A robot's gripper swings each finger on parallel links, and this is the driven one. It sits on a shaft's square end, 7.96 mm across and 4.8 mm long, where an M4 screw with a 12 mm washer holds it. The square is cut on a 9.95 mm round, which takes off its corners and leaves flats 6 mm wide. The finger hangs on a 5.96 mm pin, 75 mm from the shaft's axis, in line with the square's sides. At the drive's peak each link passes 23 N m from shaft to finger, in both directions and without slack. A second link, 13 mm wide, runs beside it in the same plane; with the jaws shut the two centre lines are only 17.6 mm apart. The gripper works in the rain, and 120 links a year are needed.

The square decides the material. 23 N m on the shaft's 6 mm flats, over their 4.8 mm length, presses the square's flanks with about 400 MPa at the flats' ends. Annealed stainless steel yields at about half that, and the square would soon be loose. So I use 42CrMo4, quenched and tempered, with zinc against rust.

The link is flat, and I cut its outline by laser from plate. A laser holds only about 0.1 mm, too coarse for the square and the pin hole, so I cut those two by wire erosion. The wire leaves the square's corners nearly sharp, where a milling cutter thicker than 2 mm would round them and foul the shaft.

The square is 7.95 mm, measured over the zinc, so it is a light press fit on the shaft. At 8 mm it would have 0.04 mm of play there, which would let the finger's pin move about 0.5 mm each way.

At 5 mm the link is 0.2 mm thicker than the shaft's end is long, so the washer clamps the link and not the shaft.

The root is 19 mm across. With the jaws shut it passes the neighbouring link with 1.6 mm to spare, so it could hardly be wider. Across the square the section modulus is about 278 mm³, which gives 83 MPa. From there the sides taper to 13 mm round the 6 mm pin hole, as the bending moment falls towards the finger.

The part in build123d (millimetres):

```python
"""Crank link."""

from build123d import *

LINK_T = 5
LINK_L = 75
CRANK_SQUARE = 8


def corners(points):
    """Each corner of a closed line, with the unit vectors in and out."""
    line = [Vector(p[:2]) for p in points]
    return [(b, (b - a).normalized(), (c - b).normalized()) for a, b, c in zip(line[-1:] + line, line, line[1:] + line[:1])]


def outline(points, outer=0, inner=0):
    """An anticlockwise polygon with its outer and inner corners rounded."""
    with BuildSketch() as sketch:
        Polygon(*points, align=None)
        for corner, way_in, way_out in corners(points):
            if radius := outer if way_in.cross(way_out).Z > 0 else inner:
                fillet(sketch.vertices().sort_by_distance(corner)[0], radius)
    return sketch.sketch


def disc(d, *points):
    with BuildSketch() as sketch:
        with Locations(*(points or [(0, 0)])):
            Circle(d / 2)
    return sketch.sketch


def rect(x0, x1, y0, y1, radius=0):
    (x0, x1), (y0, y1) = sorted((x0, x1)), sorted((y0, y1))
    return outline([(x0, y0), (x1, y0), (x1, y1), (x0, y1)], radius)


def centred(width, height, radius=0, at=(0, 0)):
    return rect(at[0] - width / 2, at[0] + width / 2, at[1] - height / 2, at[1] + height / 2, radius)


def pad(sketch, z0, z1, plane=Plane.XY, mode=Mode.ADD):
    extrude(plane.offset(min(z0, z1)) * sketch, abs(z1 - z0), dir=plane.z_dir, mode=mode)


def pocket(sketch, z0, z1, plane=Plane.XY):
    pad(sketch, z0, z1, plane, Mode.SUBTRACT)


def holes(points, d, z0, z1, plane=Plane.XY):
    pocket(disc(d, *points), z0, z1, plane)


with BuildPart() as part:
    with BuildSketch():
        add(disc(19))
        add(disc(13, (LINK_L, 0)))
        make_hull()
    extrude(amount=LINK_T)
    pocket(centred(CRANK_SQUARE - 0.05, CRANK_SQUARE - 0.05), 0, LINK_T)  # over the zinc: a light press fit on the shaft's 7.96
    holes([(LINK_L, 0)], 6, 0, LINK_T)

result = part.part
```
